- Soft gripping face of a robot's fingertip. It must hold smooth household objects and leave no marks.
- It sits on a rigid metal core. The core lies 1.7 mm under the fingertip's skin, over the palm half and round the end.
- Measured from the finger's last joint, the bed runs from 6.6 mm to the fingertip's end at 33.3 mm. The finished fingertip is 11.4 mm wide there.
- The edge must meet the painted metal flush.
- Force: 10 N in a normal grip, up to 26 N at the motor's peak with the finger closed.
- Indoor dust and skin contact.
- The finger should look human close up.
- Quantity: 1,000 a year.

A pad that grips without marking wants a soft, clean elastomer, so it is silicone, pressed in a mould and bonded to the core. Bonding needs no holes in a skin only 1.7 mm thick, and the core backs it everywhere, so 26 N squeezes it but can't fold it.

The outside carries on the fingertip's own surface, which makes the edge flush. It wraps round the sides to just behind the middle of the finger and over the end, so a pinch at the very tip still lands on silicone.

The texture is a fingerprint: 14 slanted loops at 0.9 mm pitch near the tip, and level lines at 0.75 mm below them. The furrows are wedges 0.4 mm wide and 0.13 mm deep. That breaks up the smooth face, gives the human look, and is shallow enough for the pad to peel out of the mould. The texture lies in the mould, so it adds no work per part.

CAD program (CadQuery, mm):

```python
"""Index pad."""

import math
from itertools import accumulate, groupby
import cadquery as cq

SECOND = 33.3  # middle joint to tip
CURL = 5.3  # how far the tip curves toward the palm side
TIP_FULLNESS = 2.7
PAD_START = 6.8
TIP_PAD_T = 1.7
FURROW_W, FURROW_DEPTH, PRINT_WRAP = 0.4, 0.13, 1.9  # the pads' fingerprints, and how many radians they reach round to each side
PRINT_L, LINE_PITCH = 18.6, 0.75  # the loops' length from the tip, and the level lines below them
LOOPS, LOOP_DEPTH, LOOP_RISE, LOOP_SLANT = (14, 0.9), 11.5, 0.2, 30  # number and pitch; their core from the tip; each loop's centre stands higher than the last


def polar(r, degrees, about=(0, 0)):
    return about[0] + r * math.cos(math.radians(degrees)), about[1] + r * math.sin(math.radians(degrees))


def between(rows, stations, s):
    """The row at s, on curves that pass through the given rows and never overshoot them."""
    k = max(0, min(sum(t <= s for t in stations) - 1, len(rows) - 2))
    rate = lambda i: [(v - u) / (stations[i + 1] - stations[i]) for u, v in zip(rows[i], rows[i + 1])]
    slope = lambda i: rate(min(i, len(rows) - 2)) if i in (0, len(rows) - 1) else [2 * p * q / (p + q) if p * q > 0 else 0 for p, q in zip(rate(i - 1), rate(i))]
    h = stations[k + 1] - stations[k]
    t = (s - stations[k]) / h
    return [(1 + 2 * t) * (1 - t) ** 2 * a + t * (1 - t) ** 2 * h * p + t * t * (3 - 2 * t) * b + t * t * (t - 1) * h * q for a, b, p, q in zip(rows[k], rows[k + 1], slope(k), slope(k + 1))]


def evenly(rows, count):
    """Rows at even steps along the skin: a loft through uneven sections bulges."""
    stations = [0, *accumulate(math.hypot(b[0] - a[0], max(abs(v - u) for u, v in zip(a[1:], b[1:]))) for a, b in zip(rows, rows[1:]))]
    return [between(rows, stations, stations[-1] * i / (count - 1)) for i in range(count)]


def reach(t):
    return (abs(math.sin(t)) ** TIP_FULLNESS + abs(math.cos(t)) ** TIP_FULLNESS) ** (-1 / TIP_FULLNESS)


def oval(a, b, y, z):
    """A closed section, a by b from its middle, in a left and a right half."""
    halves = []
    for side in (1, -1):
        turns = [math.pi * k / 12 for k in range(13)]
        points = [cq.Vector(side * a * reach(t) * math.sin(t), y - side * b * reach(t) * math.cos(t), z) for t in turns]
        speed = side * a * math.pi / 12
        halves.append(cq.Edge.makeSpline(points, [cq.Vector(speed, 0, 0), cq.Vector(-speed, 0, 0)], parameters=list(range(13)), scale=False))
    return cq.Wire.assembleEdges(halves)


def limb(rows, count=22):
    """A smooth solid along Z through rows (z, half width, palm side, back)."""
    return cq.Workplane(obj=cq.Solid.makeLoft([oval(w, (y1 - y0) / 2, (y0 + y1) / 2, z) for z, w, y0, y1 in evenly(rows, count)]))


def sunk(rows, depth):
    """The rows of a fingertip, that much under its skin."""
    end = rows[-1][0]
    return [(z - depth * max(0, 1 - (end - z) / 7) ** 2, w - depth * min(1, w / 4.5), y0 + depth * min(1, (y1 - y0) / 8), y1 - depth * min(1, (y1 - y0) / 8)) for z, w, y0, y1 in rows]


def tip_rows():
    n, rows = SECOND, []
    for z, w, thick in [(-8, 6, 12.8), (0, 5.9, 12.4), (6, 5.8, 11.4), (0.45 * n, 5.7, 10.4), (n - 11, 5.7, 10.4), (n - 6, 5.6, 9.4), (n - 3, 5, 7.6), (n - 1, 3.5, 4.8), (n - 0.2, 1.8, 2.4), (n, 0.6, 0.8)]:
        y = 0.8 - (CURL + 0.8) * (max(z, 0) / n) ** 2
        rows.append((z, w, y - thick / 2, y + thick / 2))
    return rows


def pad_zone(rows):
    """All that a finger's pad covers, drawn from the side."""
    line = [((y0 + y1) / 2 + 0.9, z) for z, w, y0, y1 in rows[3:7]]
    start, end = (1.4, PAD_START + 2), (line[-1][0] - 1.9, rows[-1][0] + 2)
    return (
        cq.Workplane("YZ", origin=(-12, 0, 0))
        .moveTo(-0.4, PAD_START + 0.2)
        .threePointArc(polar(1.8, -45, (-0.4, PAD_START + 2)), start)
        .spline([*line, end], includeCurrent=True)
        .lineTo(-14, end[1])
        .lineTo(-14, PAD_START - 1)
        .close()
        .extrude(24)
    )


def pad_bed(rows):
    """The core under a pad; it widens right up to the pad's edge, so that it leaves the die."""
    return limb([(z, w, y0, y1 + 2.4) for z, w, y0, y1 in sunk(rows, TIP_PAD_T)])


def fingerprint(rows):
    """A pad's furrows as rows of (distance round it, z): slanted loops that open into arches toward the tip, and below them level lines."""
    (count, pitch), end, half, lines = LOOPS, rows[-1][0], PRINT_WRAP * rows[3][1], []
    free = lambda p: abs(p[0]) < half and end - PRINT_L < p[1] < end - 0.9
    for k in range(count):
        r, centre, steps = (k + 0.5) * pitch, (0, end - LOOP_DEPTH + k * LOOP_RISE), 4 + 2 * k
        arc = [polar(r, LOOP_SLANT + 180 * i / steps, centre) for i in range(steps + 1)]
        right, left = ([polar(i, LOOP_SLANT - 90, start) for i in range(1, 18)] for start in (arc[0], arc[-1]))
        loop = right[::-1] + arc + left
        lines += [list(run) for inside, run in groupby(loop, free) if inside]
    lines += [[(half * i / 8, end - PRINT_L - (k + 1) * LINE_PITCH) for i in range(-8, 9)] for k in range(int((end - PRINT_L - PAD_START) / LINE_PITCH) - 1)]
    return [line for line in lines if len(line) > 3]


def pad_skin(rows):
    """A fingertip's outside, with the furrows in it."""
    girth, fine = rows[3][1], evenly(rows, 22)

    def skin(s, z):
        (w, y0, y1), t = between([r[1:] for r in fine], [r[0] for r in fine], z), s / girth
        r = reach(t)
        return cq.Vector(w * r * math.sin(t), (y0 + y1) / 2 - (y1 - y0) / 2 * r * math.cos(t), z)

    def furrow(line):
        """A wedge along the line."""
        corners = []
        for k, (s, z) in enumerate(line):
            out = (skin(s + 0.05, z) - skin(s - 0.05, z)).cross(skin(s, z + 0.05) - skin(s, z - 0.05)).normalized()
            aside = (skin(*line[min(k + 1, len(line) - 1)]) - skin(*line[max(k - 1, 0)])).cross(out).normalized()
            corners.append([skin(s, z) + out * (up * FURROW_DEPTH) + aside * (side * FURROW_W) for up, side in ((-1, 0), (0.6, 0.8), (0.6, -0.8))])
        steps = [0, *accumulate(map(math.dist, line, line[1:]))]
        rails = [cq.Edge.makeSpline(list(points), parameters=steps) for points in zip(*corners)]
        sides = [cq.Face.makeRuledSurface(rails[k - 1], rails[k]) for k in range(3)]
        ends = [cq.Face.makeFromWires(cq.Wire.makePolygon(corners[k], close=True)) for k in (0, -1)]
        return cq.Solid.makeSolid(cq.Shell.makeShell(sides + ends)).fix()

    furrows = cq.Workplane().newObject([furrow(line) for line in fingerprint(rows)])
    return limb(rows).cut(furrows)


def make_pad():
    """Ridged silicone pad."""
    rows = tip_rows()
    return pad_skin(rows).intersect(pad_zone(rows)).cut(pad_bed(rows))


result = make_pad()
```
